Beside the return pan of our bracket feeder is a pocket that catches what slides off the last sorting lane. Its floor must send the brackets back into the pan with no help but the shaking, ±0.08 mm vertically at 95 Hz.

Places are radius and angle about the bowl's axis, anticlockwise from +x; heights are from the bench.

- The pan floor, 304 sheet with its top at 276.9, ends in a straight line from 278.1 at −128° to 271 at −170°.
- The pocket's outer wall is an arc. Its inside passes through 309 at −128°, 314 at −146° and 318 at −164°, and its top is 310 high.
- Upright plates close both ends, and are cut to suit this floor.

Worst load: the pocket covered two deep after a spill, about 30 brackets of 13 g, each 14 mm high. Quantity: 120 a year.

Brackets must not collect here, so the floor slopes down to the pan at 6°. Each stroke loosens them and they creep downhill. At its widest the floor reaches 59 mm out from the pan's edge, so it rises 59 × tan 6° = 6 mm. That leaves 27 mm of the outer wall standing above it, nearly two brackets high.

The low edge is straight and its top is level with the pan floor's, so there is no sill to stop a bracket. The outer edge is an arc that keeps about 0.3 mm from the wall, room to fit it before welding.

Thirty brackets weigh only 0.4 kg, so strength decides nothing. I use 1.9 mm 304, which welds to the 304 pan. All the slope comes from how the plate is set. The part is therefore flat, and laser cutting alone gives its shape.

CAD program (build123d, mm):

```python
"""Pocket floor. Falls inward, so that the rejects slide back into the pan.

Drawn flat, not as it is set in the bowl: the underside lies on z = 0, the origin is the low edge's end at -128 degrees, and x points up the slope.
"""

import math
from build123d import *

SHEET = 1.9
PAN_R = 280
PAN_Z = 275
PAN_IN, PAN_FLOOR_Z = PAN_R - SHEET, PAN_Z + SHEET
POCKET_ANGLES = (-128, -164)
POCKET_RADII = (311, 316, 320)
POCKET_FOLD, POCKET_SLOPE, POCKET_FLOOR_INSET = ((PAN_IN, POCKET_ANGLES[0]), (271, -170)), 6, SHEET + 0.3


def polar(r, angle, centre=(0, 0)):
    return (centre[0] + r * math.cos(math.radians(angle)), centre[1] + r * math.sin(math.radians(angle)))


def bearing(point, centre=(0, 0)):
    return math.degrees(math.atan2(point[1] - centre[1], point[0] - centre[0]))


def sloping(angle, r, z, slope=0):
    """A place whose x points outward and falls by the slope."""
    return Rot(0, 0, angle) * Pos(r, 0, z) * Rot(0, slope, 0)


POCKET_EDGE = list(zip(POCKET_RADII, (POCKET_ANGLES[0], sum(POCKET_ANGLES) / 2, POCKET_ANGLES[1])))
POCKET_PLACE = Pos(polar(*POCKET_FOLD[0])) * sloping(bearing(polar(*POCKET_FOLD[1]), polar(*POCKET_FOLD[0])) + 90, 0, PAN_FLOOR_Z, -POCKET_SLOPE)
POCKET_BACK = Plane((*polar(*POCKET_FOLD[1]), PAN_Z), x_dir=Vector(polar(*POCKET_EDGE[-1])) - Vector(polar(*POCKET_FOLD[1])), y_dir=(0, 0, 1))
POCKET_BACK_L = math.dist(polar(*POCKET_EDGE[-1]), polar(*POCKET_FOLD[1]))
POCKET_BACK_SKEW = math.radians(bearing(tuple(POCKET_BACK.x_dir)) - POCKET_ANGLES[1])


def in_pocket(r, angle, depth=0):
    """A point on the pocket's sloping floor, or at a depth in it."""
    return Plane(POCKET_PLACE).offset(-depth).intersect(Axis((*polar(r, angle), 0), (0, 0, 1)))


corner = tuple(POCKET_BACK.from_local_coords((POCKET_BACK_L - POCKET_FLOOR_INSET / math.cos(POCKET_BACK_SKEW), 0)))[:2]
rim = [*[(r - POCKET_FLOOR_INSET, a) for r, a in POCKET_EDGE[:2]], (math.hypot(*corner), bearing(corner))]
front, back, *edge = (Plane(POCKET_PLACE).to_local_coords(in_pocket(*p)) for p in (*POCKET_FOLD, *rim))
with BuildPart() as floor:
    with BuildSketch():
        with BuildLine():
            ThreePointArc(*edge)
            Polyline(edge[0], front, back, edge[-1])
        make_face()
    extrude(amount=SHEET, dir=(0, 0, 1))

result = floor.part
```
